This key tips 8° either way to set a car's dome lamp to off, door or on. Its axis lies 3.5 mm behind the front of a 2 mm thick face with a 44.2 x 20.2 mm opening. Fixed forks with 3.2 mm slots stand 10 to 12.2 mm either side of centre. Fixed stops meet the key's ends at 8°, 21 mm from centre and 5 mm behind the axis. From the axis, a fixed track with three 35° notches lies 16.5 mm behind and 4 mm off centre. A plunger, 4 x 3.3 x 10 mm, runs in it under a 2.9 mm spring that gives 3.3 N at 10 mm length. The key also carries a wiper, stamped from 0.2 mm strip and 6.5 mm wide, with two 1.5 mm holes, 3.2 mm apart. Its seat is 23.5 mm behind the axis, 14.8 mm to one side and 4 mm off centre, opposite the plunger. An LED lights the key from behind. 200,000 a year.

The key is lit, so it is moulded in translucent PC-ABS and painted on the cap only. An opaque coat would shut the light in, so the lamp's symbol must be lasered out of it. One moulding carries everything that moves with it.

The cap is about 43 x 19.4 mm, with some 0.65 mm of gap at the ends and 0.45 mm at the sides. Two shallow dishes tell the finger where to press, and the cap's underside follows them to keep 2 mm of wall. Axles of 3 mm drop into the forks, and the spring presses them against the back of the face, which takes out the play.

A hollow leg guides the plunger with 0.2 mm of clearance and seats its spring under the cap. The key then tips at about 3.5 x tan 41° x 16.5 / 14.5 = 3.5 N. A second leg, stiffened by a rib, reaches the wiper's seat; two 1.4 mm pegs are staked over the wiper. This leg stands under a dish, where a sink mark would show. Over a flat underside the dish would leave 1.1 mm of wall, and a leg of 2.8 mm would be about 2.5 times as thick, where some 0.6 is the rule. With 2 mm kept behind the dish, the leg and its rib are 1.2 mm thick at the root, which is 0.6 of the wall. They have only 0.25° of draft, so the steel round them is polished lengthwise, and the leg still ends 0.96 mm thick. Flats 0.95 mm apart keep the pegs within it. They leave the wiper some play along the key, so the staking nest centres it there. The mould parts through the axles, so the line stays out of sight.

The model, in FreeCAD:

```python
"""Rocker.

The origin is the key's centre on the front of the face, with +z toward the finger.
The axis runs along y at z = ROCKER_Z.
"""

import math

import FreeCAD as App
import Part
from FreeCAD import Vector

WALL = 2
DRAFT = 1
RIB_DRAFT = 0.5
SIDES = (-1, 1)
FLOOR = -32
KEY_L = 43
KEY_R = 3
ROCKER_W = 19.4
ROCKER_TOP = 2
ROCKER_Z = -WALL - 1.5
ROCKER_SKIRT = 2
ROCKER_DETENT_Y = -4
ROCKER_WIPER_Y = 4
DECK = -20
BOARD_T = 1.6
BOARD_TOP = FLOOR + BOARD_T
DETENT_SPRING = (2.9, 0.35, 10)
WIPER_T = 0.2
WIPER_W = 6.5
WIPER_Z = BOARD_TOP + 3.4
WIPER_REACH = 17
PEG_D, PEG_X, PEG_PITCH = 1.4, 2.2, 3.2
LEG_T, LEG_DRAFT, PEG_FLATS = 1.2, 0.25, 0.95  # the wiper's leg at its root; the flats keep its pegs within its end
PLUNGER = (4, 3.3)
PLUNGER_L = 10
NOTCH = 1.1
SPRING_SEAT = PLUNGER_L + DETENT_SPRING[2]  # over the root of a notch
ROCKER_WIPER = Vector(-WIPER_REACH, ROCKER_WIPER_Y, WIPER_Z - WIPER_T)

X_AXIS, Y_AXIS, Z_AXIS = Vector(1, 0, 0), Vector(0, 1, 0), Vector(0, 0, 1)


def wedge(length, width, height, inset_x, inset_y):
    """A block standing on z = 0, each side drawn in by its inset at the top."""
    x, y = length / 2, width / 2
    solid = Part.makeWedge(
        -x, 0, -y, -y + inset_y, -x + inset_x,
        x, height, y, y - inset_y, x - inset_x,
    )
    return solid.rotated(Vector(), X_AXIS, 90)


def rib(length, width, z0, z1, place=(0, 0), r=0, draft=RIB_DRAFT):
    """A drafted block or pocket, at full size at z0."""
    height = abs(z1 - z0)
    inset = height * math.tan(math.radians(draft))
    if r:
        x, y = length / 2 - r, width / 2 - r
        corner = Part.makeCone(r, r - inset, height, Vector(), Z_AXIS, 90)
        parts = [wedge(length, 2 * y, height, inset, 0)]
        for sx, sy, angle in ((1, 1, 0), (-1, 1, 90), (-1, -1, 180), (1, -1, 270)):
            parts.append(corner.rotated(Vector(), Z_AXIS, angle).translated(Vector(sx * x, sy * y, 0)))
        solid = wedge(2 * x, width, height, 0, inset).multiFuse(parts).removeSplitter()
    else:
        solid = wedge(length, width, height, inset, inset)
    if z1 < z0:
        solid = solid.rotated(Vector(), X_AXIS, 180)
    return solid.translated(Vector(place[0], place[1], z0))


def plunger_pocket(place, mouth):
    """The guide of a detent plunger and the seat of its spring, over the root of a notch."""
    x, y, z = place
    return rib(PLUNGER[0] + 0.2, PLUNGER[1] + 0.2, z + mouth, z + SPRING_SEAT, (x, y))


def stakes(wiper, staked):
    """Two pegs through a wiper's base, with their heads or as moulded."""
    end = 0 if staked else -1.9
    flats = Part.makeBox(PEG_FLATS, WIPER_W, 4, wiper + Vector(PEG_X - PEG_FLATS / 2, -WIPER_W / 2, -2))
    parts = []
    for s in SIDES:
        peg = wiper + Vector(PEG_X, s * PEG_PITCH / 2, 0)
        parts.append(Part.makeCylinder(PEG_D / 2, WIPER_T - end, peg + Vector(0, 0, end)).common(flats))
        if staked:
            parts.append(Part.makeCylinder(PEG_D * math.sqrt(3) / 2, 0.5, peg + Vector(0, 0, -0.5)))
    return parts[0].multiFuse(parts[1:])


def cap(width, top, end):
    """A key's hollow cap, from its end behind the face up to its top."""
    body = rib(KEY_L + 0.1, width + 0.1, end, top, r=KEY_R, draft=DRAFT)
    body = body.makeFillet(0.9, [e for e in body.Edges if e.CenterOfMass.z > top - 0.01])
    return body.cut(rib(KEY_L - 3, width - 3, end, top - WALL, r=1.5, draft=DRAFT))


def ellipsoid(side, wall):
    """The hollow of a finger dish, grown by the wall."""
    centre = Vector(side * 14.5, 0, ROCKER_TOP + 15.1)
    tip = Vector(0, 25 + wall, 0)
    ellipse = Part.Ellipse(centre + tip, centre + Vector(16 + wall, 0, 0), centre)
    arc = ellipse.toShape(0, math.pi)
    chord = Part.LineSegment(centre - tip, centre + tip).toShape()
    return Part.Face(Part.Wire([arc, chord])).revolve(centre, Y_AXIS, 360)


staked = True

under, mouth = ROCKER_TOP - WALL, NOTCH + 0.8

# finger dishes, and the backs that keep the wall's thickness behind them
dishes = [ellipsoid(s, 0) for s in SIDES]
limits = rib(KEY_L - 2, ROCKER_W - 2, -WALL, under + 0.5)
backs = [ellipsoid(s, WALL).common(limits) for s in SIDES]

# axles
axles = [
    Part.makeCylinder(3 / 2, 3.5, Vector(0, s * (ROCKER_W / 2 - 1), ROCKER_Z), Vector(0, s, 0))
    for s in SIDES
]

rocker = cap(ROCKER_W, ROCKER_TOP, ROCKER_Z - ROCKER_SKIRT)
for back in backs:
    rocker = rocker.fuse(back)
for dish in dishes:
    rocker = rocker.cut(dish)
for axle in axles:
    rocker = rocker.fuse(axle)
rocker = rocker.fuse(rib(6.8, 6, under, DECK + mouth, (0, ROCKER_DETENT_Y), r=1))
rocker = rocker.cut(plunger_pocket((0, ROCKER_DETENT_Y, DECK), mouth))

# leg for the wiper, thin enough at its root not to sink the dish
leg_x = PEG_X - WIPER_REACH
rocker = rocker.fuse(rib(LEG_T, WIPER_W + 0.6, under, WIPER_Z, (leg_x, ROCKER_WIPER_Y), draft=LEG_DRAFT))
rocker = rocker.fuse(rib(4.6, LEG_T, under, WIPER_Z + 3, (leg_x + 2.3, ROCKER_WIPER_Y), draft=LEG_DRAFT))
rocker = rocker.fuse(stakes(ROCKER_WIPER, staked))

result = rocker.removeSplitter()
Part.show(result)
```
